- Insulates the coils from the steel in one slot of a motor's stator.
- Slot, measured from the shaft's axis along each neighbouring tooth: teeth 11 mm wide at a 30° pitch; shoes 18 wide with their backs at 41; floor at 52.5. The stator's bore is 79.2 and its length 46.
- At each end of the slot an insulating saddle, 10.9 wide and 3 high, continues the tooth.
- Coils of 0.95 mm wire are wound on the teeth after this part is in, and a wedge later closes the slot's mouth.
- 200 V class winding, varnished; every tenth of a millimetre taken here is lost to copper.
- 240,000 a year.

A thin sheet folded to the slot's outline insulates with the least loss of copper. Polyester, 0.25 mm thick, is cut flat on a steel-rule die and folded hot, so one cheap blank covers the whole slot.

The liner is 49 mm long. It laps the saddles by 1.5 mm at each end, so the wire never crosses a bare steel edge where it leaves the slot.

At the mouth the film turns round both shoes and ends in two lips, about 0.7 mm short of the bore. The backs of the shoes and most of their edges are then covered as well, and the rotor can't catch the film. The lips also give the wedge two insulated flanks to slide between.

CAD program (CadQuery, mm):

```python
"""Slot liner."""

import math
import cadquery as cq

SHEETS = 92
SHEET_T = 0.5
STACK_L = SHEETS * SHEET_T
STATOR_BORE = 79.2
TEETH, TOOTH_W, SHOE_W, SHOE_BACK, YOKE, SLOT_R = 12, 11, 18, 41, 52.5, 0.5
TOOTH_PITCH = 360 / TEETH
FILM_T, FILM_LAP, FILM_LIP = 0.25, 1.5, 39.3  # the slot liners lap the end insulators, and fold round the shoes into the slot's mouth
FILM_L = STACK_L + 2 * FILM_LAP


def polar(r, angle):
    return r * math.cos(math.radians(angle)), r * math.sin(math.radians(angle))


def beside_tooth(u, v):
    """A point u along a tooth and v beside it, with the middle of the next slot on x."""
    return polar(math.hypot(u, v), math.degrees(math.atan2(v, u)) - TOOTH_PITCH / 2)


def slot_points(inset=0.0, start=STATOR_BORE / 2 - 2.5):
    """A slot about the x axis, from one side of its mouth round to the other; start: where it begins along the teeth."""
    half = math.radians(TOOTH_PITCH / 2)
    side = [(*beside_tooth(SHOE_BACK + inset, TOOTH_W / 2 + inset), SLOT_R - inset), (*beside_tooth(YOKE - inset, TOOTH_W / 2 + inset), SLOT_R - inset)]
    lip = [beside_tooth(start, SHOE_W / 2 + inset), (*beside_tooth(SHOE_BACK + inset, SHOE_W / 2 + inset), SLOT_R - FILM_T + inset)]
    return [*lip, *side, ((YOKE - inset) / math.cos(half), 0, SLOT_R - inset), *[(p[0], -p[1], *p[2:]) for p in (lip + side)[::-1]]]


points = slot_points(0, FILM_LIP) + slot_points(FILM_T, FILM_LIP)[::-1]
liner = cq.Workplane("XY").polyline([p[:2] for p in points]).close().extrude(FILM_L)
for u, v, radius in (p for p in points if len(p) == 3):
    liner = liner.edges("|Z").edges(cq.selectors.NearestToPointSelector((u, v, FILM_L / 2))).fillet(radius)

result = liner
```
